- The operator winds a machine's arm up and down with this part, at 4 mm a turn: 98 turns for the full 390 mm.
- Mounted on a vertical shaft on top of a column; heights are from the column's top face.
- Shaft: 14 mm in diameter from a shoulder at +23 up to +44, with a 5 x 5 x 16 mm key. Above it is an M10 thread for a nut, whose washer lies at +45.
- A fixed cap under it reaches +22, and is 56 mm across at its foot.
- A crank handle screws in with an M8 stud; its base is 12 mm across.
- Torque to lift the arm: 450 N (estimate) x 9 mm x tan 12.6° = 0.9 N m.
- The operator may push with 100 N against a stop.
- Oily hands, splashes of emulsion.
- Yearly need: 60.

Ninety-eight turns call for a crank, not a bare rim. The handle stands 51 mm from the axis, where 0.9 N m takes 18 N of push.

The wheel is turned from 6061-T6, 122 mm in diameter. The windows between its three 18 mm spokes are milled, the keyway is broached, and the surface is chromed.

The web rises outward, so the rim's underside is 40 mm above the column and fingers fit beneath. The rim is 20 mm wide; inside its rounded edges a 13 mm flat remains, just enough for the handle's 12 mm base. Its 18 mm height gives the M8 thread ample depth.

The hub fills +23 to +45. It stands 1 mm above the end of the 14 mm shaft, so the nut clamps the hub and not the shaft. A 100 N push puts 5,100 / 7 = 729 N on the key: over 2 x 11 mm that is 33 N/mm².

The model, in FreeCAD:

```python
"""Lift handwheel."""

import math

import FreeCAD as App
import Part
from FreeCAD import Vector

KEY = {4: (4, 2.5, 1.8), 5: (5, 3, 2.3), 8: (7, 4, 3.3)}  # DIN 6885 by width: height, depth in shaft, depth in hub


def turned(profile):
    """A closed profile of (radius, z) or (radius, z, fillet), revolved about z."""
    points = [Vector(c[0], 0, c[1]) for c in profile]
    starts, ends, arcs = [], [], []
    for i, corner in enumerate(profile):
        p = points[i]
        start = end = p
        arc = None
        if len(corner) > 2:
            radius = corner[2]
            back = (points[i - 1] - p).normalize()
            ahead = (points[(i + 1) % len(points)] - p).normalize()
            half = back.getAngle(ahead) / 2
            start = p + back * (radius / math.tan(half))
            end = p + ahead * (radius / math.tan(half))
            middle = p + (back + ahead).normalize() * (radius / math.sin(half) - radius)
            arc = Part.Arc(start, middle, end).toShape()
        starts.append(start)
        ends.append(end)
        arcs.append(arc)

    edges = []
    for i, arc in enumerate(arcs):
        if arc:
            edges.append(arc)
        edges.append(Part.LineSegment(ends[i], starts[(i + 1) % len(starts)]).toShape())
    return Part.Face(Part.Wire(edges)).revolve(Vector(0, 0, 0), Vector(0, 0, 1), 360)


def keyway(d, width, zs):
    """In a hub on the z axis, toward +y."""
    return Part.makeBox(width, d / 2 + KEY[width][2], zs[1] - zs[0], Vector(-width / 2, 0, zs[0]))


LIFT_WHEEL_Z = (23, 45)
LIFT_WHEEL_D, LIFT_RIM_Z, LIFT_CRANK = 122, (40, 58), 51
SPOKES, SPOKE_W, SPOKE_R, SPOKE_CORNER = 3, 18, (22, 40.5), 6  # number, width, from the hub to the rim, blends
LIFT_CRANK_STUD = 8  # thread diameter

(low, high), (under, top), r = LIFT_WHEEL_Z, LIFT_RIM_Z, LIFT_WHEEL_D / 2
wheel = turned([(7, low), (16, low), (21, low + 10, 4), (r - 20, under), (r, under, 10), (r, top, 4), (r - 20, top, 3), (r - 20, under + 11), (20, high), (7, high)])

# windows between the spokes
height = top - low
ring = Part.makeCylinder(SPOKE_R[1], height, Vector(0, 0, low))
ring = ring.cut(Part.makeCylinder(SPOKE_R[0], height, Vector(0, 0, low)))
spoke = Part.makeBox(r, SPOKE_W, height, Vector(0, -SPOKE_W / 2, low))
for i in range(SPOKES):
    ring = ring.cut(spoke.rotated(Vector(0, 0, 0), Vector(0, 0, 1), i * 360 / SPOKES))
for window in ring.Solids:
    corners = [e for e in window.Edges if e.BoundBox.ZLength > height / 2]
    wheel = wheel.cut(window.makeFillet(SPOKE_CORNER, corners))

wheel = wheel.cut(keyway(14, 5, LIFT_WHEEL_Z))

# tapped through the rim for the crank stud
wheel = wheel.cut(Part.makeCylinder(LIFT_CRANK_STUD / 2, top - under + 2, Vector(LIFT_CRANK, 0, under - 1)))

result = wheel
Part.show(result)
```
